End cap for one wound stator tooth: it keeps the coil off the iron and, at one end of the stack, holds the wire's two ends. Heights are from the stack's end face, radii from the motor's axis.

- Tooth: 3.9 mm wide from radius 14.3 to 24, within a 30° sector; yoke to 27, with a 0.4 mm notch at its back. Inside 14.3 a tip up to 4.95 mm wide reaches the bore at 12.6; a slot mouth of 2 mm parts it from the next tip.
- Next tooth: slides in along the axis with its cap on. A tongue of 0.5 mm radius joins the two yokes, centred on the sector's edge at radius 25.9; the caps must pass it.
- Stack end: a 1.5 mm hole at radius 25; two buttons at 16 and 22, 1 mm across and up to 0.25 high.
- Paper liners stand 1.4 mm beyond the stack on both sides of the tooth.
- Coil: 94 turns of 0.4 mm wire, wound under tension.
- Two terminal pins, 0.8 mm square and 5 long, at 25.2 out and 3 to each side. They stand 1.5 mm out of the cap, through a board that rests on it at 5.6.
- Rotor: 24.4 mm across.
- 200 V winding; soldering at the pins, then hot resin moulding.
- 1.2 million a year.

Soldering and hot resin rule out ordinary plastics, so this is PPS with 40% glass, injection-moulded. It parts on the face that lies on the tooth.

A bridge as wide as the tooth and 2 mm high carries the wire over the iron. Its edges are rounded to 0.35 mm to spare the enamel. The inner wall is 3.5 mm high. The outer wall is 5.6 mm high, which holds the taller side of the coil and supports the board.

Each pin goes into a 1.05 mm round hole. The square pin measures 1.13 mm over its corners, so they bite. The hole stops 2.1 mm above the iron to keep the insulation. Slots 2.2 mm wide and 1.2 deep lead the wire's ends to the pins. A tapered peg, 2 mm long, locates the cap until the coil traps it, and two shallow recesses clear the stack's buttons.

The part in FreeCAD (millimetres):

```python
"""Insulator. The two walls and the bridge that stand on the end of a tooth, between the cuffs of its liners."""

import math

import FreeCAD as App
import Part
from FreeCAD import Vector

MOULD_DRAFT = 0.5
TEETH = 12
HALF_PITCH = 180 / TEETH
CORE_R = 27
TOOTH_W = 3.9
YOKE_X = 24
NECK_X = 14.3
SLOT_MOUTH = 2
INTERLOCKS, INTERLOCK_D, INTERLOCK_H = [(16, 0), (22, 0)], 1, 0.25  # half-sheared: the die presses each sheet into the last
STACK_HOLE_X, STACK_HOLE_D = 25, 1.5  # pilot in the die, then the seat of the insulators' pegs
WELD_NOTCH_DEPTH = 0.4
INNER_WALL, INNER_WALL_H = (12.9, NECK_X), 3.5
OUTER_WALL, WALL_H, WALL_GAP = (YOKE_X, CORE_R - WELD_NOTCH_DEPTH), 5.6, 0.6  # the wall passes the next tooth's tongue
BRIDGE_H, BRIDGE_R, PEG_L = 2, 0.35, 2
LEAD_SLOT_W, LEAD_SLOT_DEPTH = 2.2, 1.2
PIN_AT = (25.2, 3)
PIN_L = 5
PIN_PROUD = 1.5
PIN_SEAT_D = 1.05  # the square pin's corners bite into it; its floor keeps 2 mm of plastic between pin and core


def slope(degrees):
    return math.tan(math.radians(degrees))


def pair(x, y):
    return [(x, y), (x, -y)]


def drafted(x0, x1, gap, height):
    """A sector drawn up from z = 0, narrowing on its way."""
    inset = height * slope(MOULD_DRAFT)
    base = sector(x0, x1, gap, 0)
    top = sector(x0 + inset, x1 - inset, gap + inset, height)
    return Part.makeLoft([base, top], True, True)


def sector_y(x, gap=0.0):
    """Half the width of one tooth's sector at x, less a gap to its edge."""
    return x * slope(HALF_PITCH) - gap / math.cos(math.radians(HALF_PITCH))


def sector(x0, x1, gap, z):
    y0, y1 = sector_y(x0, gap), sector_y(x1, gap)
    return Part.makePolygon([
        Vector(x0, -y0, z), Vector(x1, -y1, z), Vector(x1, y1, z), Vector(x0, y0, z), Vector(x0, -y0, z),
    ])


bridge = Part.makeBox(
    OUTER_WALL[0] - INNER_WALL[0], TOOTH_W, BRIDGE_H,
    Vector(sum(INNER_WALL) / 2, -TOOTH_W / 2, 0),
)
bridge = bridge.makeFillet(BRIDGE_R, [
    e for e in bridge.Edges
    if e.CenterOfMass.z > BRIDGE_H - 0.01 and abs(e.CenterOfMass.y) > TOOTH_W / 2 - 0.01
])

inner = drafted(*INNER_WALL, SLOT_MOUTH / 2, INNER_WALL_H)

rim = Part.makeCone(OUTER_WALL[1], OUTER_WALL[1] - WALL_H * slope(MOULD_DRAFT), WALL_H)
rim = rim.rotated(Vector(0, 0, 0), Vector(0, 0, 1), 180)  # the seam lies away from the wall
outer = drafted(OUTER_WALL[0], CORE_R, WALL_GAP, WALL_H).common(rim)

insulator = bridge.multiFuse([inner, outer]).removeSplitter()

cuts = []
for x, y in pair(*PIN_AT):
    slot_l = 2 * (OUTER_WALL[1] - OUTER_WALL[0])
    cuts.append(Part.makeBox(
        slot_l, LEAD_SLOT_W, LEAD_SLOT_DEPTH,
        Vector(x - slot_l / 2, y - LEAD_SLOT_W / 2, WALL_H - LEAD_SLOT_DEPTH),
    ))  # the coil's ends pass here
    cuts.append(Part.makeCylinder(PIN_SEAT_D / 2, PIN_L - PIN_PROUD, Vector(x, y, WALL_H), Vector(0, 0, -1)))
for x, y in INTERLOCKS:
    cuts.append(Part.makeCylinder(INTERLOCK_D / 2 + 0.05, INTERLOCK_H + 0.05, Vector(x, y, 0)))
for tool in cuts:
    insulator = insulator.cut(tool)

peg = Part.makeCone(STACK_HOLE_D / 2 - 0.1, STACK_HOLE_D / 2, PEG_L, Vector(STACK_HOLE_X, 0, -PEG_L))

result = insulator.fuse(peg).removeSplitter()
Part.show(result)
```
